Design the forearm's main body. Zero is the spindle's front face on its axis; x forward, y left, z up, in mm.

- Spindle: end 85 across, bored 62 for the liner and the motors' cables, eight M5 on a 74 circle; a preload shim bears on you at x = –3
- Wrist reducer, axis across at x = 512: flange 90 × 7, inner face at y = 72, twelve M3 on 84; its hub, 70 across, goes through you to the wrist, which turns at y below 58. Only the wrist's stop damper stands out to y = 66, 77 to 121 mm from that axis; it strikes the beam's edges just past 115° up and 135° down
- Two motors, 40 square, 118 long, lying across at x = 121.4, z = ±39, on plates at y = 80 with M4 at x ±35
- Belt cover on y = 80: M4 at x = 8, 239, 329, 449 with z = ±50, 54, 50, 45, and at (106, –9)
- A 35 mm hose liner on the axis; its mouth, pilot 84, three M4 on 96, at x = 177; the hose passes right of the wrist
- Hose strip: two M6 at x = 426, y = 59, z = 12 and 28
- Gauge holes for the zero of the roll and wrist axes, 4 across: on top at x = 11, y = 0, and under the wrist at x = 512, y = 66

In a stop: 200 N m bending at mid-length, 140 N m torsion. 800 a year.

The hose wants the axis and the right side, so the beam must live on the left. A boxed root holds the two motors with the liner between them, and a one-sided beam runs from it to the wrist. A fork would put a second arm where the hose passes.

I sand cast it in A356 and have it heat treated to T6: the root is a cored room, and a forearm this far out must be light. The beam is about 135 mm high at the root and 103 at the wrist, 34 to 21 mm thick, and hollowed from the left by two troughs, which the belt cover closes. At mid-length 200 N m gives about 3 MPa up and down and 20 MPa sideways. The weakest section is at the trough by the wrist, 21 mm thick with a floor of 8 mm: even the full 200 N m sideways would give 50 MPa there, and 140 N m of torsion gives about 28 MPa of shear. Together they count as √(50² + 3 × 28²) = 70 MPa, against a yield of about 165 MPa in T6, so stiffness and sound casting set the walls.

The seats on the belt side start from one plane, y = 80: motor plates, cover and the way to the reducer's seat. One setting machines them together, which keeps the belts true.

The spindle's screws go in from the front. Their heads span 74 + 8.5 = 82.5 mm, and the 84 mm pilot hole for the hose mouth lets them through. A lidded opening on the right reaches the motors' plugs.

CAD program (FreeCAD, mm):

```python
"""Forearm. Here x counts from the elbow's axis, so the spindle's front face, the brief's zero, is at x = 211; y and z are the brief's."""

import math

import FreeCAD as App
import Part
from FreeCAD import Vector


class Seat:
    def __init__(self, name, side, at, d, top, floor, lead=0):
        self.name, self.side, self.at = name, side, at
        self.d, self.top, self.floor, self.lead = d, top, floor, lead


class Pocket:
    def __init__(self, name, side, u, v, top, floor, corner):
        self.name, self.side, self.u, self.v = name, side, u, v
        self.top, self.floor, self.corner = top, floor, corner


class Holes:
    def __init__(self, name, side, spots, top, d, depth, tap=0):
        self.name, self.side, self.spots = name, side, spots
        self.top, self.d, self.depth, self.tap = top, d, depth, tap


PITCH = {3: 0.5, 4: 0.7, 5: 0.8, 6: 1, 8: 1.25, 10: 1.5, 12: 1.75, 16: 2}
TAP_DRILL = {3: 2.5, 4: 3.3, 5: 4.2, 6: 5, 8: 6.8, 10: 8.5, 12: 10.2}
CLEAR = {3: 3.4, 4: 4.5, 5: 5.5, 6: 6.6, 8: 9, 10: 11, 16: 18}


def sign(side):
    return -1 if side[0] == "-" else 1


def polar(r, angle, centre=(0, 0)):
    return centre[0] + r * math.cos(math.radians(angle)), centre[1] + r * math.sin(math.radians(angle))


def circle_of(count, d, first=0, centre=(0, 0)):
    return [polar(d / 2, first + 360 * k / count, centre) for k in range(count)]


def grid(us, vs):
    return [(u, v) for u in us for v in vs]


def about(middle, size):
    return middle - size / 2, middle + size / 2


def oblong(u, v, r):
    return [(u[1] - r, v[0] + r, r), (u[1] - r, v[1] - r, r), (u[0] + r, v[1] - r, r), (u[0] + r, v[0] + r, r)]


def grown(outline, by):
    return [(u, v, r + by) for u, v, r in outline]


def tapped(name, side, spots, top, m, length):
    return Holes(name, side, spots, top, m, length + math.ceil(3 * PITCH[m]), length)


def gauge_hole(side, spot, top, depth=8):
    """One of a reamed pair across a joint; a pin gauge enters both only at the axis's zero"""
    return Holes("gauge hole", side, [spot], top, 4, depth)


FOREARM = 723
WRIST_CENTRE = (FOREARM, 0)
CENTRE = (0, 0)
DRAFT = 1.2
STOCK = 3  # on cast faces that are machined
SPINDLE_END = 211
SPINDLE_BORE = 62
ROOT_BACK, ROOT_FRONT, ROOT_RIGHT, BELT_FACE, WRIST_INSIDE = 208, 388, -52, 80, 59
WRIST_D = 104
ROOT = [(356, -33, 36), (356, 33, 36), (228, 46, 24), (228, -46, 24)]
ROOT_ROOM, ROOT_ROOM_Y = [(352, -35, 26), (352, 35, 26), (238, 47, 14), (238, -47, 14)], (-45, 72)
BEAM_ROWS = [(350, 67.5, 46, 14), (450, 63.6, 46, 14), (520, 60.6, 48, 14), (590, 57.6, 54, 12), (650, 55, 56.5, 11), (FOREARM, 51.5, 57.5, 11)]
BEAM_TROUGHS = [([(540, -24, 14), (540, 24, 14), (424, 30, 14), (424, -30, 14)], 58), ([(654, -18, 14), (654, 18, 14), (580, 22, 14), (580, -22, 14)], 67)]
BELT_PITCH = 5
BELT_LENGTH = 890
SMALL_TEETH = 18
LARGE_TEETH = 24
BELT_CENTRES = (BELT_LENGTH - BELT_PITCH * (SMALL_TEETH + LARGE_TEETH) / 2) / 2
WRIST_MOTOR_Z = 39
WRIST_MOTOR_X = FOREARM - math.sqrt(BELT_CENTRES ** 2 - WRIST_MOTOR_Z ** 2)
MOTOR_5_AT, MOTOR_6_AT = (WRIST_MOTOR_X, -WRIST_MOTOR_Z), (WRIST_MOTOR_X, WRIST_MOTOR_Z)
PLATE_SPAN = 70
STRIP_X = 637
STRIP_Y = WRIST_INSIDE
STRIP_PAD = oblong((598, 656), (0, 62), 7)
BROW = [(648, 40, 7), (700, 40, 7), (680, 51, 7), (648, 51, 7)]
BROW_Y = 68
CASE_5_FLANGE = 72
SCREW_FACE = Seat("screw face", "+x", CENTRE, 86, 230, 225)
FOREARM_SCREWS = Holes("spindle screws", "-x", circle_of(8, 74, 22.5), SPINDLE_END, CLEAR[5], 18)
BELT_COVER_TAPS = tapped("belt cover", "+y", [(u, way * v) for u, v in ((219, 50), (450, 54), (540, 50), (660, 45)) for way in (-1, 1)] + [(317, -9)], BELT_FACE, 4, 10)
MOTOR_PLATE_TAPS = Holes("motor plates", "+y", grid(about(WRIST_MOTOR_X, PLATE_SPAN), (-WRIST_MOTOR_Z, WRIST_MOTOR_Z)), BELT_FACE, 4, 12, 10)
CASE_5_TAPS = tapped("reducer 5", "+y", circle_of(12, 84, 15, WRIST_CENTRE), CASE_5_FLANGE, 3, 8)
ROOT_MOUTH = oblong((246, 346), (-32, 32), 14)
ROOT_COVER_TAPS = Holes("side cover", "-y", grid((240, 352), (-35, 35)), ROOT_RIGHT, 4, 12, 10)
STRIP_TAPS = tapped("equipment holes", "-y", [(STRIP_X, 12), (STRIP_X, 28)], STRIP_Y, 6, 10)
MOUTH_PILOT = 84
MOUTH_TAPS = tapped("hose mouth", "+x", circle_of(4, 96, 225)[:3], ROOT_FRONT, 4, 9)
FOREARM_DRILLED = [MOUTH_TAPS, gauge_hole("+z", (222, 0), 68), gauge_hole("-z", (FOREARM, 66), -WRIST_D / 2 - 0.5)]
FOREARM_CUTS = [
    Pocket("belt face", "+y", (175, 805), (-90, 90), BELT_FACE + STOCK, BELT_FACE, 31.5),
    *[Pocket("motor window", "+y", about(at[0], 48), about(at[1], 42), BELT_FACE, BELT_FACE - 16, 5) for at in (MOTOR_5_AT, MOTOR_6_AT)],
    Seat("reducer seat", "+y", WRIST_CENTRE, 90, BELT_FACE, CASE_5_FLANGE, lead=0.5),
    Seat("hub way", "+y", WRIST_CENTRE, 72, CASE_5_FLANGE, WRIST_INSIDE - 3),
    BELT_COVER_TAPS, MOTOR_PLATE_TAPS, CASE_5_TAPS,
    Pocket("side cover face", "-y", (195, 410), (-75, 75), ROOT_RIGHT - STOCK, ROOT_RIGHT, 31.5),
    Pocket("wrist face", "-y", (592, 815), (-95, 100), WRIST_INSIDE - 6, WRIST_INSIDE, 31.5),
    ROOT_COVER_TAPS, STRIP_TAPS,
    Pocket("root face", "-x", (-95, 115), (-95, 95), ROOT_BACK - 4, ROOT_BACK, 31.5),
    Seat("spindle pilot", "-x", CENTRE, 85, ROOT_BACK, SPINDLE_END, lead=0.5),
    Seat("hose way", "-x", CENTRE, SPINDLE_BORE, SPINDLE_END, SCREW_FACE.top),
    FOREARM_SCREWS,
    Pocket("liner face", "+x", (-95, 45), (-85, 85), ROOT_FRONT + 5, ROOT_FRONT, 31.5),
    Seat("liner seat", "+x", CENTRE, MOUTH_PILOT, ROOT_FRONT, ROOT_FRONT - 14)]


def point(axis, u, v, w):
    return Vector(*{"x": (w, u, v), "y": (u, w, v), "z": (u, v, w)}[axis[-1]])


def tangents(outline):
    """For each circle of an outline: where the line arrives, the middle of the arc, and where the next line leaves."""
    normals = []
    for (u0, v0, r0), (u1, v1, r1) in zip(outline, outline[1:] + outline[:1]):
        normals.append(math.degrees(math.atan2(v1 - v0, u1 - u0) - math.acos((r0 - r1) / math.hypot(u1 - u0, v1 - v0))))
    arcs = []
    for (u, v, r), a, b in zip(outline, normals[-1:] + normals, normals):
        sweep = (b - a) % 360
        arcs.append([polar(r, a + sweep * f, (u, v)) for f in (0, 0.5, 1)])
    return arcs


def wire_of(outline, axis, level):
    """The closed wire round an outline's circles; a circle of radius 0 is a sharp corner."""
    arcs = [[point(axis, u, v, level) for u, v in arc] for arc in tangents(outline)]
    edges = []
    for (u, v, r), arc, following in zip(outline, arcs, arcs[1:] + arcs[:1]):
        if r > 0:
            edges.append(Part.Arc(*arc).toShape())
        edges.append(Part.LineSegment(arc[2], following[0]).toShape())
    return Part.Wire(edges)


def turned(profile, side, spot, top=0):
    """A profile of (diameter, height) revolved; the heights count from the top, towards the side."""
    origin = point(side, *spot, top)
    along = point(side, 0, 0, sign(side))
    outwards = point(side, -1, 0, 0)
    corners = [origin + outwards * (d / 2) + along * w for d, w in profile]
    return Part.Face(Part.makePolygon(corners + corners[:1])).revolve(origin, along, 360)


def prism(outline, start, end, axis):
    return Part.Face(wire_of(outline, axis, start)).extrude(point(axis, 0, 0, end - start))


def rounded(body, radius, *levels):
    """Fillets the edges that lie at these levels of y."""
    edges = [e for e in body.Edges if any(abs(e.CenterOfMass.y - level) < 0.01 for level in levels)]
    return body.makeFillet(radius, edges)


def drafted(outline, parting, level, edge, draft):
    """A cast lump that is widest at the parting"""
    narrow = grown(outline, -abs(level - parting) * math.tan(math.radians(draft)))
    lump = Part.makeLoft([wire_of(outline, "y", parting), wire_of(narrow, "y", level)], True, True)
    return rounded(lump, edge, level)


def drill_point(d):
    """Drills to 25 have a point of 140 degrees, larger ones a flat bottom."""
    return d / 2 * math.tan(math.radians(20)) if d <= 25 else 0


def removed_by(cut):
    """The metal that one machined feature takes away."""
    axis, out = cut.side[-1], sign(cut.side)
    if isinstance(cut, Pocket):
        return [prism(oblong(cut.u, cut.v, cut.corner), cut.floor, cut.top + out * 0.5, axis)]
    if isinstance(cut, Seat):
        mouth = [(cut.d, cut.top - out * cut.lead), (cut.d + 2 * cut.lead, cut.top)] if cut.lead else [(cut.d, cut.top)]
        return [turned([(0, cut.floor), (cut.d, cut.floor), *mouth, (0, cut.top)], axis, cut.at)]
    d = TAP_DRILL[cut.d] if cut.tap else cut.d
    profile = [(0, -cut.depth - drill_point(d)), (d, -cut.depth)]
    if cut.tap:
        profile += [(d, -cut.tap), (cut.d, -cut.tap)]
    profile += [(cut.d, 0), (0, 0)]
    return [turned(profile, cut.side, spot, cut.top) for spot in cut.spots]


def machine(body, *cuts):
    for cut in cuts:
        if isinstance(cut, Pocket):
            body = body.cut(removed_by(cut)[0])
    for kind in (Seat, Holes):
        shapes = [shape for cut in cuts if isinstance(cut, kind) for shape in removed_by(cut)]
        if shapes:
            body = body.cut(shapes)
    return body


def forearm_outside():
    parting = BELT_FACE + STOCK
    sections = []
    for x, half, inner, radius in BEAM_ROWS:
        # the sides lean in by 1 in 20
        v = half - (parting - inner - radius) / 20 - radius * math.hypot(1, 1 / 20)
        outline = [(parting, -half, 0), (parting, half, 0), (inner + radius, v, radius), (inner + radius, -v, radius)]
        sections.append(wire_of(outline, "x", x))
    body = Part.makeLoft(sections, True, False, False, 8)

    wrist_end = WRIST_INSIDE - 2
    wrist_r = WRIST_D / 2 + 0.5
    narrow_r = wrist_r - (parting - wrist_end) * math.tan(math.radians(DRAFT))
    wrist = Part.makeCone(narrow_r, wrist_r, parting - wrist_end, Vector(FOREARM, wrist_end, 0), Vector(0, 1, 0))

    for lump in (
        drafted(ROOT, parting, ROOT_RIGHT - STOCK, 16, draft=1),
        rounded(wrist, 3, wrist_end),
        drafted(STRIP_PAD, parting, STRIP_Y - 5.5, 3, draft=2),
        drafted(BROW, parting, BROW_Y, 3, draft=2),
    ):
        body = body.fuse(lump).removeSplitter()
    return body


def forearm_rooms():
    room = rounded(prism(ROOT_ROOM, *ROOT_ROOM_Y, "y"), 6, *ROOT_ROOM_Y)
    boss = Part.makeCylinder((SCREW_FACE.d - 1) / 2, SCREW_FACE.floor + 2 - SPINDLE_END, Vector(SPINDLE_END, 0, 0), Vector(1, 0, 0))
    rooms = [room.cut(boss), prism(ROOT_MOUTH, ROOT_RIGHT - 20, 0, "y")]
    for outline, floor in BEAM_TROUGHS:
        rooms.append(drafted(outline, BELT_FACE + STOCK + 1, floor, 5, draft=3))
    return rooms


forearm = forearm_outside()
for space in forearm_rooms():
    forearm = forearm.cut(space)
forearm = machine(forearm, *FOREARM_CUTS, *FOREARM_DRILLED)
forearm = machine(forearm, SCREW_FACE)

result = forearm.removeSplitter()
Part.show(result)
```
